Between a robot's last wrist joint and its hand we need a connecting piece. Datum: the wrist's centre, with the hand hanging down.

The joint's output faces forward, 37 mm ahead of the centre: pilot 16 mm, six M4 threads on a 29 mm circle. The hand bolts on from below, to a horizontal face 106 mm down, centred under the wrist. That face needs four M5 threads on a 31.5 mm circle, a 20 mm centring bore and a 5 mm pin hole on the same circle, to one side. Any hand must fit any arm, so bore and pin hole each lie within 0.05 mm.

A round cap sits on the front with M2.5 screws 26 mm to each side. The hand's lead turns back through the piece 46 mm below the axis, slanting at 40°, in a liner on the cap, 9.4 mm wide and reaching from 34.3 to 51.7 mm below the axis.

A 10 kg load lies 177 mm from the wrist's centre. Hands and boxes rub against it. 300 a year.

Two faces at right angles with one bend between them call for sheet. Milling it from a block would turn most of the metal into chips, 300 times a year. I take 6 mm 5052-H32, which bends without cracking at the 12 mm inside radius, then tumble it and powder-coat it yellow. The coat is up to 0.1 mm thick, so the bores, the pin hole, the threads, both mating faces and the seats of the M4 heads are masked.

The strap is 48 mm wide, so the tool face is a 48 mm disc round its bolt circle. At the joint it widens to a 63 mm disc, which gives the cap's screws their metal.

The lead's slot is 10 mm wide, from 34 to 52 mm below the axis, and it weakens the strap where bending is still high. With the forearm level, 98 N at 143 mm and the hand's own weight make about 15.5 N m. The 38 mm left has 228 mm³, so 68 MPa, about a third of this sheet's yield.

A laser cut alone doesn't hold 0.05 mm, and a reamer only follows the hole it finds. So the laser cuts bore and pin hole undersize; after the bend both are milled true in one clamping, then reamed. The joint's pilot hole has only 0.02 mm of play, so it is finished on the mill too.

The part in build123d (millimetres):

```python
"""Hand bracket. About the wrist's middle."""

from types import SimpleNamespace as Sizes
from build123d import *

WRIST_T = 530
TOOL_T = 636
ARM7_OUT = 37
METRIC = {2: (0.4, 2.4, 4.4, 3.8, 1.5), 2.5: (0.45, 2.9, 5, 4.5, 2), 3: (0.5, 3.4, 6, 5.5, 2.5), 4: (0.7, 4.5, 8, 7, 3),
          5: (0.8, 5.5, 9.5, 8.5, 4), 6: (1, 6.6, 11, 10, 5), 8: (1.25, 9, 14, 13, 6)}
SINK = 0.2  # a sunk head lies this far under the face
DOWEL_FREE = 0.02
TOOL_DOWEL = (5, 10)
MEDIUM = Sizes(name="Medium", tail="Medium", rings="Medium", od=62, stator=50, stack=14, coils=22, air=37, rotor=28, torque=0.54, amperes=5.5, bearing="6802", bore=11, tube=10, tube_wall=1.5, eye=5.5, bundle=4.5,
               seal=(14, 20, 3), wall=2, back=2, brake=(45, 8, 38), brake_screw=(2, 8), hold=0.8, ring=(38, 30), cup=49, cap=6, pcd=56, m=2.5, screws=(16, 10), lead=21, phases=(21, 5.8, 1.2), grams=(110, 52, 62, 10))
SMALL = Sizes(**{**vars(MEDIUM), "name": "Small", "stack": 8, "coils": 16, "torque": 0.3, "amperes": 5.1, "wall": 2.5, "hold": 0.4, "grams": (72, 30, 62, 10)})
G17 = Sizes(size=17, ratio=100, rated=27, peak=37, motor=SMALL, od=62, pcd=56, bolts=6, m=3, screw=35, tie=2.5, length=26, race=6, floor=6, teeth=6, spigot=3.5, nose=7,
            out=42, out_pcd=29, out_bolts=6, out_m=4, taps=11, pilot=16, flange=12, grams=430)
HAND_PLATE_T = 6
HAND_PLATE_W = 48
HAND_DISC = 63
HAND_BEND = 12
WRIST_CAP_SCREW = 26
HAND_LEAD_SLOT = (10, 34, 52)
TOOL_PCD, TOOL_BORE = 31.5, 20  # the tool face has the bolt circle, centring bore and pin hole of ISO 9409-1-31.5-4-M5, without its outer pilot
CUT = Mode.SUBTRACT


def seat(origin, z, x):
    """A place with its z and x axes given."""
    return Location(Plane(origin, x_dir=x, z_dir=z))


ALONG_X = Plane((0, 0, 0), x_dir=(0, 1, 0), z_dir=(1, 0, 0))  # sketch in y and z


def circle_of(d, count, start=0):
    return [Rot(0, 0, start + 360 * k / count) * Pos(d / 2, 0, 0) for k in range(count)]


def rod(d, z0, z1, mode=Mode.ADD, at=None):
    """A cylinder from z0 to z1 at each of the places."""
    with Locations(*[place * Pos(0, 0, (z0 + z1) / 2) for place in at or [Pos()]]):
        Cylinder(d / 2, abs(z1 - z0), mode=mode)


def prism(sketch, h0, h1, mode=Mode.ADD, plane=Plane.XY):
    extrude(plane.offset(min(h0, h1)) * sketch, abs(h1 - h0), dir=plane.z_dir, mode=mode)


def outline(points, radius=0):
    """A polygon; a third number rounds that corner, and a negative one chamfers it."""
    with BuildSketch() as sketch:
        with BuildLine():
            Polyline(*[p[:2] for p in points], close=True)
        make_face()
        for x, y, *own in points:
            if r := own[0] if own else radius:
                corner = sketch.vertices().sort_by_distance((x, y, 0))[0]
                fillet(corner, r) if r > 0 else chamfer(corner, -r)
    return sketch.sketch


def oblong(x0, x1, y0, y1, radius=0):
    return outline([(x0, y0), (x1, y0), (x1, y1), (x0, y1)], radius)


def tapped(at, m, depth):
    """Threads into the faces at these places, whose z looks out of the piece."""
    rod(m, -depth, 0, CUT, at)


def bolt_holes(at, m, thickness, sunk=False):
    """Clearance holes from z = 0 to the head's side; counterbored if sunk."""
    rod(METRIC[m][1], 0, thickness, CUT, at)
    if sunk:
        rod(METRIC[m][2], thickness - m - SINK, thickness, CUT, at)


def fore_aft(end, y, points):
    """Places on a face that looks to the front (-1) or the rear (1)."""
    return [seat((x, end * y, z), (0, end, 0), (1, 0, 0)) for x, z in points]


ARM7_OUTPUT = seat((0, -ARM7_OUT, 0), (0, -1, 0), (1, 0, 0))
TOOL_DROP = TOOL_T - WRIST_T
TOOL_FACE = seat((0, 0, -TOOL_DROP), (0, 0, -1), (1, 0, 0))
TOOL_PIN = TOOL_FACE * Pos(TOOL_PCD / 2, 0)
WRIST_CAP_SEATS = fore_aft(-1, ARM7_OUT + HAND_PLATE_T, [(-WRIST_CAP_SCREW, 0), (WRIST_CAP_SCREW, 0)])


def hand_lead_slot(gap=0):
    w, r0, r1 = HAND_LEAD_SLOT
    return oblong(gap - w / 2, w / 2 - gap, gap - r1, -r0 - gap, 3 - gap)


t, w, y = HAND_PLATE_T, HAND_PLATE_W / 2, -ARM7_OUT
with BuildPart() as bracket:
    prism(outline([(y, 0), (y - t, 0), (y - t, -TOOL_DROP, HAND_BEND + t), (0, -TOOL_DROP), (0, t - TOOL_DROP), (y, t - TOOL_DROP, HAND_BEND)]), -w, w, plane=ALONG_X)
    rod(HAND_DISC, 0, t, at=[ARM7_OUTPUT])
    rod(2 * w, -t, 0, at=[TOOL_FACE])
    rod(G17.pilot + DOWEL_FREE, 0, t, CUT, [ARM7_OUTPUT])
    bolt_holes([ARM7_OUTPUT * p for p in circle_of(G17.out_pcd, G17.out_bolts)], G17.out_m, t)
    prism(hand_lead_slot(), 0, t, CUT, Plane(ARM7_OUTPUT))
    rod(TOOL_BORE, -t, 0, CUT, [TOOL_FACE])
    rod(TOOL_DOWEL[0] + DOWEL_FREE, -t, 0, CUT, [TOOL_PIN])
    tapped([TOOL_FACE * p for p in circle_of(TOOL_PCD, 4, 45)], 5, t)
    tapped(WRIST_CAP_SEATS, 2.5, t)

result = bracket.part
```
